Design the section that carries the whole drive of a small steering servo. Datum: middle of the product's floor, x lengthwise, z up, mm.

Case sections close against it at z 3.5 (40.5x20.6) and z 10.9 (40.7x20.8), each with a gasket 0.5 wide and 1.0 high on a 38.95x19.15 path. Four 2 mm screws pass on 35.2x15.5.

It holds:
- a bearing by its 6 mm bore at (-11.35, 0), z 11.3 to 14.3, under 131 N;
- below that, a 10x10 potentiometer, z 5.8 to 9.8, its 3 mm shaft upward;
- a 15x15 motor at (10.5, 0), front face z 17, nose 4.5, two M1.6 screws 10 apart at 64°;
- a board, top z 3.8, x -17.7 to 2.3, 17.4 wide, but only 10.8 from x -17.7 to -15.3, where it passes between two screws;
- 1.5 mm gear pins at (4.15, 3.06), (-0.23, -2.27), (-3.13, 3.66), feet z 17, 12.6, 8.6. Their gears begin at z 18.45, 15.65, 11.55.

Dust and splashes. 30,000 yearly.

Every axis of the drive starts in this part, so I make it in one piece: one mould then places the lower end of each. Glass-filled PBT is stiff and holds its size.

A 1.1 mm deck at z 9.8 to 10.9 divides gears from electronics. On it stands a post for the bearing. Six crush ribs with crests at 6.02 grip the bore, which a plain moulded post could not do reliably. The motor enters from below into a 17 mm tower, and a close hole round its nose sets the gear centre.

The pins' seats are 1.485, a light press. The first pin lies over the motor and stands on its face. The second has a tall boss with two gussets. The third reaches down into a boss under the deck.

The wall is 1.5 mm at the lower seam, so that a groove 0.72 wide and 0.75 deep keeps about 0.4 on each side. A rim above and ribs below locate the other two sections, and four more ribs hold the board down.

The model, in CadQuery:

```python
"""Middle case."""

import math
import cadquery as cq

LENGTH, WIDTH, CORNER = 40.8, 20.9, 1.4  # outside of the closed case at EAR_LOW, the underside of the top section's mounting ears, where it is widest
DRAFT = 0.6
SEAM_LOW = 3.5
SEAM_HIGH = 10.9
OUTPUT = (-11.35, 0)
EAR_LOW = 16.4
LIP_X, LIP_L, LIP_OUT, LIP_H = 5, 16, 0.4, 1.4
WALL = 1.1
DECK = 1.1
GEAR_ROOM = (38.3, 18.5)  # inside the top case, at the seam
BOARD_ROOM = (37.5, 17.7)  # inside the middle and bottom case, at the lower seam
RIB, SLIP, LEAD_IN = 0.9, 0.05, 0.3  # ribs, the play of rims and ribs that locate, and the lead-in of seats
RIM_H, COVE = 0.7, 0.4  # the rim on the deck, and the radius where walls meet floor and deck
SCREW_PITCH = (35.2, 15.5)
SCREW_CLEAR = 2.2
POST_R = 1.9
COLUMN_R = 2.0
SEAL_PATH = (38.95, 19.15, 1.2)  # length, width and corner of the seam seals, which are moulded to this shape
GROOVE_W = 0.72
GROOVE_H = 0.75
CRUSH_RIBS, CRUSH_R, CRUSH_TIGHT, CRUSH_ROOM = 6, 0.8, 0.02, 0.16  # the bearings sit on ribs: number, radius, and on the diameter their grip and the room between them
SIDE_KEY_X, END_KEY_Y, KEY_DOWN = 2.85, 4, 1.0  # ribs of the middle case that locate the bottom case
MESHES = [(0.3, 10, 37, 0.07), (0.3, 10, 36, 0.06), (0.3, 10, 34, 0.06), (0.4, 10, 35, 0.04)]  # the backlash comes off the wheel's teeth
CENTRES = [m * (a + b) / 2 for m, a, b, backlash in MESHES]
MOTOR = (10.5, 0)
GEAR_3_BEARING, GEAR_2_BEARING = 24, -64  # direction from the output to gear 3, and from there to gear 2


def toward(start, angle, distance):
    return start[0] + distance * math.cos(math.radians(angle)), start[1] + distance * math.sin(math.radians(angle))


def heading(start, end):
    return math.degrees(math.atan2(end[1] - start[1], end[0] - start[0]))


GEAR_3 = toward(OUTPUT, GEAR_3_BEARING, CENTRES[3])
GEAR_2 = toward(GEAR_3, GEAR_2_BEARING, CENTRES[2])
SPAN = math.dist(GEAR_2, MOTOR)
GEAR_1 = toward(GEAR_2, heading(GEAR_2, MOTOR) + math.degrees(math.acos((CENTRES[1] ** 2 + SPAN ** 2 - CENTRES[0] ** 2) / (2 * CENTRES[1] * SPAN))), CENTRES[1])
OUTPUT_Z, OUTPUT_FACE = 11.8, 3.7
WHEEL_3_W = 2.4
WHEEL_GAP = 0.4
WHEEL_3_Z = OUTPUT_Z + OUTPUT_FACE + WHEEL_GAP
WHEEL_2_Z = WHEEL_3_Z + WHEEL_3_W + WHEEL_GAP
PINION_OVER, END_PLAY = 0.25, 0.1  # a pinion's tapered end stands out beyond its wheel; play at each end of gears 1 to 3
PINION_3_Z, PINION_2_Z, PINION_1_Z = (z - PINION_OVER for z in (OUTPUT_Z, WHEEL_3_Z, WHEEL_2_Z))
PIN_D, PIN_LENGTHS, PIN_TOP = 1.5, (6.8, 11.8, 15.8), 24.4  # DIN 5402 needle rollers, for gears 1 to 3
PIN_TIGHT = 0.015
PIN_BOSS_D = 3.7
PIN_PAD_D = 3.2
PIN_RIB_L = 6
LOWER_Z = 11.3
BEARING = (6, 10, 3)  # MR106ZZ: bore, outside, width
HUB_D = 6.8
MOTOR_D = 15
MOTOR_FACE = 17
MOTOR_NOSE = (4.5, 0.9)
NOSE_PLAY = 0.02
MOTOR_SCREW = 1.6
MOTOR_SCREW_PITCH = 10
MOTOR_SCREW_TURN = round(heading(MOTOR, GEAR_1) - 90)
TOWER_D, TOWER_TOP = 17, MOTOR_FACE + DECK
PIN_FEET = (MOTOR_FACE, PIN_TOP - PIN_LENGTHS[1], PIN_TOP - PIN_LENGTHS[2])  # the first pin stands on the motor
UNDER_DECK = SEAM_HIGH - DECK
POT_W = 10
POT_H = 4
POT_SHAFT = 3
POT_Z, POT_CLAMP = UNDER_DECK - POT_H, 0.15  # the screw's boss is so much shorter than the body, so that the head presses it
POT_SCREW_AT = (OUTPUT[0], -6.55)
POT_SCREW_L = 3.5
POT_PILOT = 1.1
BOARD_T = 0.8
BOARD_Z = 3.0
BOARD_RIBS_X = (-14, -2)
BOARD_RIB_Y = 8.1
LEAN = math.tan(math.radians(DRAFT))


def level(z, at=(0, 0)):
    return cq.Workplane("XY", origin=(*at, z))


def inset(z):
    """How far the draft has drawn the case's outside in at this height."""
    return abs(z - EAR_LOW) * LEAN


def room(size, post_r, z, height, smaller=0.0, angle=0, reach=4):
    """The inside of a case section from z up, clear of the four screw posts, each run out into its corner."""
    top_r = post_r + smaller + height * math.tan(math.radians(angle))
    posts = (
        level(z + height)
        .rarray(SCREW_PITCH[0] + reach, SCREW_PITCH[1] + reach, 2, 2)
        .rect(reach, reach)
        .offset2D(top_r)
        .extrude(-height, taper=angle)
    )
    return level(z).rect(size[0] - 2 * smaller, size[1] - 2 * smaller).extrude(height, taper=angle).cut(posts)


def seal_groove(z, height):
    length, width, corner = SEAL_PATH
    path = (length - 2 * corner, width - 2 * corner)
    inner = level(z).rect(*path).offset2D(corner - GROOVE_W / 2).extrude(height)
    return level(z).rect(*path).offset2D(corner + GROOVE_W / 2).extrude(height).cut(inner)


def turned(*corners, at=(0, 0)):
    """Half a section of (radius, z) corners, revolved about the upright axis through at."""
    return cq.Workplane("XZ", origin=(*at, 0)).polyline(corners).close().revolve(360, (0, 0), (0, 1))


def seat(d, floor, mouth, at, lead=LEAD_IN):
    """A round seat with a lead-in at its mouth."""
    way = math.copysign(1, floor - mouth)
    return turned((0, mouth), (d / 2 + lead * 0.6, mouth), (d / 2, mouth + way * lead), (d / 2, floor), (0, floor), at=at)


x, y = BOARD_ROOM[0] / 2, BOARD_ROOM[1] / 2
case = (
    level(SEAM_HIGH)
    .rect(LENGTH - 2 * CORNER, WIDTH - 2 * CORNER)
    .offset2D(CORNER - inset(SEAM_HIGH))
    .extrude(SEAM_LOW - SEAM_HIGH, taper=DRAFT)
)

# The narrow lip on the far side
side = WIDTH / 2 - inset(SEAM_HIGH)
lip = (
    cq.Workplane("YZ", origin=(LIP_X, 0, 0))
    .polyline([(side - 0.5, SEAM_HIGH), (side - 0.5, SEAM_HIGH - LIP_H), (side - 0.1, SEAM_HIGH - LIP_H), (side + LIP_OUT - 0.05, SEAM_HIGH - LIP_H / 2), (side + LIP_OUT, SEAM_HIGH)])
    .close()
    .extrude(LIP_L / 2, both=True)
)
lip_base = LIP_L / 2 + 1
lip_end = lip_base - 1 / math.tan(math.radians(22))
lip_outline = (
    level(SEAM_HIGH, (LIP_X, side - 0.5))
    .polyline([(-lip_base, 0), (lip_base, 0), (lip_end, 1), (-lip_end, 1)])
    .close()
    .extrude(-LIP_H)
)
case = case.union(lip.intersect(lip_outline))

# The hollow under the deck
board_room = room(BOARD_ROOM, COLUMN_R, SEAM_LOW, UNDER_DECK - SEAM_LOW, angle=DRAFT).faces(">Z").edges().fillet(COVE)
case = case.cut(board_room)

# On the deck: the rim that locates the top case, the motor tower, the bearing post with its crush ribs, and the pins' bosses
rim = room(GEAR_ROOM, POST_R, SEAM_HIGH, RIM_H, SLIP).faces(">Z").edges().chamfer(0.2)
beside_motor = cq.Workplane("YZ", origin=(MOTOR[0] - 4.5, 0, 0)).rect(2 * WIDTH, 2 * WIDTH).extrude(-LENGTH)
rim = rim.cut(room(GEAR_ROOM, POST_R, SEAM_HIGH, RIM_H, SLIP + RIB).intersect(beside_motor))
case = case.union(rim)

tower = level(SEAM_HIGH, MOTOR).circle(TOWER_D / 2).extrude(TOWER_TOP - SEAM_HIGH, taper=DRAFT).faces(">Z").edges().fillet(0.6)
case = case.union(tower)

post, top = (BEARING[0] - CRUSH_ROOM) / 2, LOWER_Z + BEARING[2] - 0.1
crush_ribs = (
    level(LOWER_Z, OUTPUT)
    .polarArray((BEARING[0] + CRUSH_TIGHT) / 2 - CRUSH_R, 0, 360, CRUSH_RIBS)
    .circle(CRUSH_R)
    .extrude(top - LOWER_Z)
)
bearing_post = (
    turned((0, SEAM_HIGH), (HUB_D / 2 + 0.3, SEAM_HIGH), (HUB_D / 2, LOWER_Z), (post + 0.02, LOWER_Z), (post - 0.02, top), (0, top), at=OUTPUT)
    .union(crush_ribs)
    .cut(turned((post - 0.15, top), (post + 0.2, top - 2 * LEAD_IN), (post + 0.2, top), at=OUTPUT))
)
case = case.union(bearing_post)

pads = [z - END_PLAY for z in (PINION_1_Z, PINION_2_Z, PINION_3_Z)]
for at, d, pad in zip((GEAR_1, GEAR_2, GEAR_3), (PIN_PAD_D, PIN_BOSS_D, PIN_PAD_D), pads):
    height = pad - SEAM_HIGH
    case = case.union(level(SEAM_HIGH, at).circle(d / 2 + height * LEAN).extrude(height, taper=DRAFT))

gusset_limit = turned((0, SEAM_HIGH), (PIN_RIB_L - 0.3, SEAM_HIGH), (PIN_BOSS_D / 2, pads[1] - 0.5), (0, pads[1] - 0.5), at=GEAR_2)
for angle in (heading(GEAR_2, MOTOR), heading(GEAR_2, MOTOR) - 90):
    gusset = (
        level(SEAM_HIGH, GEAR_2)
        .transformed(rotate=(0, 0, angle))
        .center(PIN_RIB_L / 2, 0)
        .rect(PIN_RIB_L, RIB)
        .extrude(pads[1] - SEAM_HIGH, taper=DRAFT)
    )
    case = case.union(gusset.intersect(gusset_limit))

# Under the deck: the third pin's boss, the potentiometer's pocket and screw boss, ribs that hold the board down, and keys for the bottom case
case = case.union(level(UNDER_DECK, GEAR_3).circle(PIN_BOSS_D / 2).extrude(-(UNDER_DECK - PIN_FEET[2] + RIB)))

pot = POT_W / 2 + SLIP
pocket = (
    level(UNDER_DECK, OUTPUT)
    .moveTo(0, pot + RIB / 2).rect(6, RIB)
    .moveTo(-pot - RIB / 2, 0).rect(RIB, 6)
    .moveTo(pot + RIB / 2, -3.9).rect(RIB, 2)
    .extrude(-2, taper=1)
)
case = case.union(pocket)

boss = level(UNDER_DECK, (POT_SCREW_AT[0], -pot - 1.5)).rect(1.4, 1.4).offset2D(0.8).extrude(POT_CLAMP - POT_H, taper=DRAFT)
web = (
    level(UNDER_DECK, (POT_SCREW_AT[0], -y - 0.3))
    .rect(0.6 * WALL, 2, centered=(True, False))
    .extrude(POT_CLAMP - POT_H, taper=DRAFT)
)
case = case.union(boss.union(web))

height = UNDER_DECK - BOARD_Z - BOARD_T
board_ribs = (
    level(UNDER_DECK)
    .pushPoints([(at, way * (BOARD_RIB_Y + 0.6)) for at in BOARD_RIBS_X for way in (-1, 1)])
    .rect(RIB + 2 * height * LEAN, 1.2 + 2 * height * LEAN)
    .extrude(-height, taper=DRAFT)
)
case = case.union(board_ribs)

height = UNDER_DECK - SEAM_LOW + KEY_DOWN
key_places = [(SIDE_KEY_X, way * (y - RIB / 2)) for way in (-1, 1)]
key_places += [(i * (x - RIB / 2), j * END_KEY_Y) for i in (-1, 1) for j in (-1, 1)]
keys = (
    level(UNDER_DECK)
    .pushPoints(key_places)
    .rect(RIB + 2 * height * LEAN, RIB + 2 * height * LEAN)
    .extrude(-height, taper=DRAFT)
    .faces("<Z")
    .edges()
    .chamfer(0.2)
)
case = case.union(keys)

# Motor pocket, bores, seats and seal grooves
can, nose = MOTOR_D / 2 + 0.08, (MOTOR_NOSE[0] + NOSE_PLAY) / 2
case = case.cut(
    turned((0, UNDER_DECK), (can + 0.25, UNDER_DECK), (can + 0.08, UNDER_DECK + 0.4), (can, MOTOR_FACE), (nose + 0.2, MOTOR_FACE), (nose, MOTOR_FACE + 0.2), (nose, TOWER_TOP), (0, TOWER_TOP), at=MOTOR)
)
case = case.cut(
    level(TOWER_TOP, MOTOR)
    .polarArray(MOTOR_SCREW_PITCH / 2, MOTOR_SCREW_TURN, 360, 2)
    .circle(MOTOR_SCREW / 2 + 0.1)
    .extrude(-DECK)
)
case = case.cut(
    turned((0, UNDER_DECK), (POT_SHAFT / 2 + 0.4, UNDER_DECK), (POT_SHAFT / 2 + 0.13, UNDER_DECK + 0.4), (POT_SHAFT / 2 + 0.05, top), (0, top), at=OUTPUT)
)
for at, foot, pad in zip((GEAR_1, GEAR_2, GEAR_3), PIN_FEET, pads):
    case = case.cut(seat(PIN_D - PIN_TIGHT, foot, pad, at))
case = case.cut(seat(PIN_D, PIN_FEET[1] - RIB, UNDER_DECK, GEAR_2))
case = case.cut(seat(POT_PILOT, POT_Z + POT_SCREW_L + 0.6, POT_Z + POT_CLAMP, POT_SCREW_AT))
for at in [(i * SCREW_PITCH[0] / 2, j * SCREW_PITCH[1] / 2) for i in (-1, 1) for j in (-1, 1)]:
    case = case.cut(
        turned((0, SEAM_LOW), (SCREW_CLEAR / 2 + 0.05, SEAM_LOW), (SCREW_CLEAR / 2 - 0.03, SEAM_HIGH), (0, SEAM_HIGH), at=at)
    )
case = case.cut(seal_groove(SEAM_HIGH, -GROOVE_H))
case = case.cut(seal_groove(SEAM_LOW, GROOVE_H))

result = case
```
